- Job: cover the cooling-air window in the back of a bench instrument, let the air through and keep fingers out.
- Datum: centre of the window, on the rear panel's flat outer face. The window is 108 wide and 78 high with 4 mm corners.
- Fixing: M4 screws at 57 below the centre, 30.5 to each side, and at 53 above it in the middle.
- The panel's top edge is 62.5 above the centre.
- Air: an 80 mm fan, 64 m³/h free flow; assume half of that.
- Nothing may stand out more than 25 mm from the panel.
- Indoor use, wiped clean. 400 a year.

A shallow box in 1.2 mm DC01 steel needs only a laser and a brake. The face is 118 x 88 mm and stands 18 mm off the panel, so its walls pass outside the 108 x 78 window on every side.

The air passes 68 slots, each 16 x 3 mm, in four rows of 17. Together they open about 31 cm²; at 32 m³/h the air moves at 0.0089/0.0031 = 2.9 m/s. A 3 mm slot keeps fingers out, and the 3 mm webs are wider than the sheet is thick, so they stay flat when cut.

Each wall ends in a foot that turns outwards onto the panel. The lower foot is the longest, to take the two screws 57 mm below centre. The upper one ends 60.5 mm above centre, inside the panel's edge. Reliefs at the corners let all four sides fold from one blank, which is then powder coated.

CAD program (FreeCAD, mm):

```python
"""Vent box, drawn where it sits in the instrument: the window's centre on the panel's outer face is at x -18, y 400, z 301; +y points out of the panel, +z up."""

import math
import FreeCAD as App
import Part
from FreeCAD import Vector

T, R = 1.2, 1.5  # covers: thickness, inner bend radius
BEND = T + R
CLEAR = {3: 3.4, 4: 4.5, 5: 5.5}
RELIEF = 0.5
BACK = 400
HATCH_X = -18
VENT_W, VENT_H, VENT_Z, VENT_DEEP = 118, 88, 301, 18
FRONT = BACK + VENT_DEEP
X, Y, Z = Vector(1, 0, 0), Vector(0, 1, 0), Vector(0, 0, 1)

VENT_BOLTS = [(HATCH_X - 30.5, 244), (HATCH_X + 30.5, 244), (HATCH_X, 354)]


def arc(x, y, r, start, end):
    """An arc about (x, y) from one angle to another."""
    points = [Vector(x + r * math.cos(a), y + r * math.sin(a), 0)
              for a in map(math.radians, (start, (start + end) / 2, end))]
    return Part.Arc(*points).toShape()


def line(x0, y0, x1, y1):
    return Part.LineSegment(Vector(x0, y0, 0), Vector(x1, y1, 0)).toShape()


def flange(reach, width, foot, angle):
    """A side of the box with its bends and foot, drawn towards +x and turned about the box's middle; the leg has ears to close the corners."""
    length = width - 2 * BEND - 2 * RELIEF
    top, low = FRONT - BEND, BACK + BEND
    inner, root, tip = reach - BEND, reach + R, reach + R + foot
    profile = Part.Wire([
        arc(inner, top, BEND, 90, 0),
        line(reach, top, reach, low),
        arc(root, low, R, 180, 270),
        line(root, BACK + T, tip, BACK + T),
        line(tip, BACK + T, tip, BACK),
        line(tip, BACK, root, BACK),
        arc(root, low, BEND, 270, 180),
        line(reach - T, low, reach - T, top),
        arc(inner, top, R, 0, 90),
        line(inner, FRONT - T, inner, FRONT),
    ])
    side = Part.Face(profile).extrude(Z * length)
    side.translate(Z * (-length / 2))
    leg = length + 2 * (R + 0.3)
    side = side.fuse(Part.makeBox(T, top - low, leg, Vector(reach - T, low, -leg / 2)))
    place = App.Placement(Vector(HATCH_X, 0, VENT_Z), App.Rotation(Y, angle))
    return side.transformed(place.toMatrix())


def slot(x, z, length, width):
    """An upright slot through the front."""
    r, h = width / 2, (length - width) / 2
    a, b = Vector(x + r, BACK, z - h), Vector(x + r, BACK, z + h)
    c, d = Vector(x - r, BACK, z + h), Vector(x - r, BACK, z - h)
    outline = Part.Wire([
        Part.LineSegment(a, b).toShape(),
        Part.Arc(b, Vector(x, BACK, z + h + r), c).toShape(),
        Part.LineSegment(c, d).toShape(),
        Part.Arc(d, Vector(x, BACK, z - h - r), a).toShape(),
    ])
    return Part.Face(outline).extrude(Y * (VENT_DEEP + 1))


face = Part.makeBox(VENT_W - 2 * BEND, T, VENT_H - 2 * BEND,
                    Vector(HATCH_X - VENT_W / 2 + BEND, FRONT - T, VENT_Z - VENT_H / 2 + BEND))
box = face.multiFuse([
    flange(VENT_H / 2, VENT_W, 18, 90),
    flange(VENT_W / 2, VENT_H, 13, 180),
    flange(VENT_H / 2, VENT_W, 15, -90),
    flange(VENT_W / 2, VENT_H, 13, 0),
]).removeSplitter()

slots = [slot(HATCH_X + 6 * (i - 8), VENT_Z + 19 * (j - 1.5), 16, 3)
         for i in range(17) for j in range(4)]
bolts = [Part.makeCylinder(CLEAR[4] / 2, 4, Vector(x, BACK - 2, z), Y) for x, z in VENT_BOLTS]
box = box.cut(slots + bolts)

result = box
Part.show(result)
```
